This spring lies along the back of a small non-locking folding knife. It holds the blade open and shut, stops it at both ends, and spaces the handle's two side plates.

From the pivot, x to the butt and y to the back:
- Two 2 mm pins: (25.5, 2) and (36.5, -2.8).
- Blade: 1.8 mm thick, to swing freely. Its tang bears at (1.75, 2.7) open and (-1.75, 2.7) shut, and passes at 3.3 mm radius between; pivot play lowers these by 0.05.
- Open stop: a step facing the butt at x = -2.4, y = 3.2 to 4.8, pushing with 560 N.
- Shut stop: the blade's rounded kick arrives at (5.8, 3.7).
- Shut edge: (7.5, 2.2), (22.8, -0.8), point (34.3, -5.9). Keep 1 mm off.
- Cord hole to leave open: 3.1 mm at (32.9, -1.1).
- Handle back, to lie flush at rest: (-2.2, 5.4), (28, 4.1), (36, 1.6), (38.7, -5).

Press with 25 to 40 N open and at least 15 N shut, for 10,000 openings in a sweaty pocket. Yearly need: 20,000.

One flat piece can do all this: a pinned tail and a free finger. I blank it from 420 stainless, ream the holes, harden and temper it as a spring and grind the working faces. At 1.84 mm it spaces the plates and leaves the blade 0.04 mm.

The pad is made 0.4 mm low, so the tang lifts it about 0.33 mm at rest and 0.95 mm in passing. As a cantilever from the middle pin, 2.4 mm deep on average, it gives 95 N/mm × 0.33 = 31 N open, 21 N shut and 73 N in passing. The finger deepens from 2.1 to 2.7 mm toward its root to even out the stress. That brings the passing force nearer 77 N, and the stress to about 77 × 20 / 2.04 = 755 MPa at x = 20.

Its square end meets the step with 0.02 mm to spare. A 17 degree ramp behind the pad catches the kick. The tail arches over the cord hole and stays 1.3 mm from the shut edge.

The part in OpenSCAD (millimetres):

```openscad
// Backspring.

$fn = 96;

FRONT_TOP = [-2.2, 5.4];
SHOULDER = [28, 4.1];
SHOULDER_SLOPE = -9.5;
HIP = [36, 1.6];
BUTT = [38.7, -5];
BUTT_LOW = [36, -8];
PIN_D = 2;
MIDDLE_PIN_AT = [25.5, 2];
REAR_PIN_AT = [36.5, -2.8];
BLADE_T = 1.8;
STEP_X = -2.4;
TANG_FLAT = 2.7;
SPRING_T = BLADE_T + 0.04;  // spaces the side plates; a shim keeps this play while the pivot is peened
PRELOAD = 0.4;
STOP_GAP = 0.02;
TIP_CHAMFER = 0.3;
SPRING_TIP = [STEP_X + STOP_GAP, FRONT_TOP.y - PRELOAD];
PAD_END = [2.2, TANG_FLAT - PRELOAD];
KICK_SEAT = [6.1, 3.5];  // the kick lands near the top of this ramp
FINGER_MID = [14, 3.3];
FINGER_ROOT = [21.5, 2.3];
FINGER_R = 6;  // it deepens toward its root, for an even stress
SWELL = [25.3, -0.1];
SWELL_R = 2;  // round the middle pin
WELL = [[29, 1.2], [34.7, 0.3], [34.7, -3.4], [35.5, -4.8]];  // arches over the lanyard hole, well clear of the edge
WELL_R = 1;
END_R = 0.5;

ARC_STEPS = 24;  // facets in each arc

function unit(v) = v / norm(v);
function last(list) = list[len(list) - 1];
function reverse(list) = [for (i = [len(list) - 1:-1:0]) list[i]];

// Points strictly between a and b, on the arc about c.
function arc(c, a, b) =
    let (
        u = a - c,
        v = b - c,
        start = atan2(u.y, u.x),
        sweep = atan2(cross(u, v), u * v)
    )
    [for (i = [1:ARC_STEPS - 1])
        let (t = start + sweep * i / ARC_STEPS)
        c + norm(u) * [cos(t), sin(t)]];

// Centre of the arc from a to b whose radius at a lies along normal.
function tangent_centre(a, normal, b) =
    let (d = b - a)
    a + normal * (d * d) / (2 * (d * normal));

// Centre of the circle through three points.
function circle_centre(a, b, c) =
    let (u = b - a, v = c - a, uu = u * u, vv = v * v)
    a + [v.y * uu - u.y * vv, u.x * vv - v.x * uu] / (2 * cross(u, v));

// Fillet at p between two straight edges.
function line_corner(before, p, after, r) =
    let (
        u = unit(before - p),
        v = unit(after - p),
        to_centre = (u + v) * r / abs(cross(u, v)),
        a = p + u * (to_centre * u),
        b = p + v * (to_centre * v)
    )
    concat([a], arc(p + to_centre, a, b), [b]);

// Fillet at p, inside the circle about c, from a straight edge to an arc.
function arc_corner(line_end, p, arc_end, c, r) =
    let (
        u = unit(line_end - p),
        n = [-u.y, u.x],
        side = n * sign(n * (arc_end - p)),
        arc_r = norm(p - c),
        q = p + r * side - c,
        along = -(q * u) - sqrt(pow(q * u, 2) - q * q + pow(arc_r - r, 2)),
        centre = p + r * side + along * u,
        a = centre - r * side,
        b = c + arc_r * unit(centre - c)
    )
    concat([a], arc(centre, a, b), [b]);

module spring_outline() {
    tip_low = [SPRING_TIP.x, PAD_END.y];

    // The arched back and the butt, which follow the handle's side plates.
    arch_c = tangent_centre(SHOULDER, [sin(SHOULDER_SLOPE), -cos(SHOULDER_SLOPE)], SPRING_TIP);
    hip_c = tangent_centre(SHOULDER, arch_c - SHOULDER, HIP);
    butt_c = tangent_centre(HIP, hip_c - HIP, BUTT);
    low_c = tangent_centre(BUTT, butt_c - BUTT, BUTT_LOW);
    finger_c = circle_centre(FINGER_ROOT, FINGER_MID, KICK_SEAT);

    tip = arc_corner(tip_low, SPRING_TIP, SHOULDER, arch_c, END_R);
    butt_end = arc_corner(WELL[3], BUTT_LOW, BUTT, low_c, END_R);
    root = arc_corner(SWELL, FINGER_ROOT, KICK_SEAT, finger_c, FINGER_R);
    seat = arc_corner(PAD_END, KICK_SEAT, FINGER_ROOT, finger_c, WELL_R);

    polygon(concat(
        tip,
        arc(arch_c, last(tip), SHOULDER),
        [SHOULDER],
        arc(hip_c, SHOULDER, HIP),
        [HIP],
        arc(butt_c, HIP, BUTT),
        [BUTT],
        arc(low_c, BUTT, last(butt_end)),
        reverse(butt_end),
        line_corner(BUTT_LOW, WELL[3], WELL[2], WELL_R),
        line_corner(WELL[3], WELL[2], WELL[1], WELL_R),
        line_corner(WELL[2], WELL[1], WELL[0], SWELL_R),
        line_corner(WELL[1], WELL[0], SWELL, FINGER_R),
        line_corner(WELL[0], SWELL, FINGER_ROOT, SWELL_R),
        root,
        arc(finger_c, last(root), last(seat)),
        reverse(seat),
        line_corner(KICK_SEAT, PAD_END, tip_low, WELL_R),
        [tip_low + [TIP_CHAMFER, 0], tip_low + [0, TIP_CHAMFER]]
    ));
}

module pin_holes() {
    for (at = [MIDDLE_PIN_AT, REAR_PIN_AT])
        translate(at)
            cylinder(d = PIN_D, h = 2 * SPRING_T, center = true);
}

module spring() {
    difference() {
        linear_extrude(height = SPRING_T, center = true)
            spring_outline();
        pin_holes();
    }
}

spring();
```
